- Top of the turning frame of an excavator grapple. It joins the frame to a slewing ring and takes the drive torque. 300 a year.
- Datum: the turning axis and the plate's underside.
- Below: two upright side plates of 15 mm wear steel (450 HB), 274 mm long in x, standing at y = 160 to 175 mm on both sides. They are welded on.
- Above: the ring's outer race, 295 mm across, with twelve M10 threads on a 270 mm circle, the first at 15° from x.
- The inner race is held by twelve M10 socket screws on a 184 mm circle, also from 15°. They are tightened from below, and the ring can be turned by hand.
- A drive shaft passes down through the middle. Its foot is 120 mm long in x and 80 mm across two flats. It turns the frame with 600 N m but must not be located by it.
- Tilting load: 13 kN m. Rain and mud.

The plate carries tilting through the ring's screws and torque through the shaft's flats. It is cut from the same 15 mm wear steel as the side plates, so one sheet serves all three. At 300 × 370 mm it overhangs them by 13 and 10 mm, which leaves a ledge for welding.

A seat 295.06 mm across and 2 mm deep centres the outer race, and leaves 13 mm of plate beneath. Twelve 11 mm holes take its screws. At 13 kN m the most loaded one sees 4 × 13,000 / (12 × 0.27) = 16 kN.

The slot is 124 × 80.5 mm, so the shaft floats by 0.5 mm across its flats. The torque puts about 10 kN on each flat, or 17 MPa on average over the loaded half.

Four 18 mm holes on the 184 mm circle let a key reach the inner screws, three through each hole as the ring is turned. They also drain the seat. Four 9 mm holes lie outside it.

CAD program (CadQuery, mm):

```python
"""Top plate."""

from math import cos, radians, sin
import cadquery as cq


def polar(r, angle, about=(0, 0)):
    return about[0] + r * cos(radians(angle)), about[1] + r * sin(radians(angle))


def circle_of(pcd, count, start=0):
    return [polar(pcd / 2, start + 360 * k / count) for k in range(count)]


PLAY = 0.06
M8_HOLE = 9
M10_HOLE = 11
TOP_W, TOP_L, TOP_T = 300, 370, 15
SEAT_DEEP, DRIVE_SLOT, DRIVE_R, KEY_HOLE = 2, (124, 80.5), 10, 18
RING_D = 295
RING_SCREWS = 12
INNER_HOLES, OUTER_HOLES = circle_of(184, RING_SCREWS, 15), circle_of(270, RING_SCREWS, 15)
KEY_HOLES = INNER_HOLES[1::3]
DRAINS = (156, 284, 2, 2)

drive_slot = cq.Sketch().rect(*DRIVE_SLOT).vertices().fillet(DRIVE_R)

plate = (
    cq.Workplane("XY")
    .box(TOP_W, TOP_L, TOP_T, centered=(True, True, False))
    .edges("|Z").fillet(6)
    .faces(">Z").workplane()
    .placeSketch(drive_slot).cutThruAll()  # the spindle's flats drive here
    .pushPoints(OUTER_HOLES).hole(M10_HOLE)
    .pushPoints(KEY_HOLES).hole(KEY_HOLE)  # they drain the seat, and let a key reach the inner ring's screws
    .rarray(*DRAINS).hole(M8_HOLE)
    .pushPoints([(0, 0)]).hole(RING_D + PLAY, SEAT_DEEP)  # a seat for the outer ring
)

result = plate
```
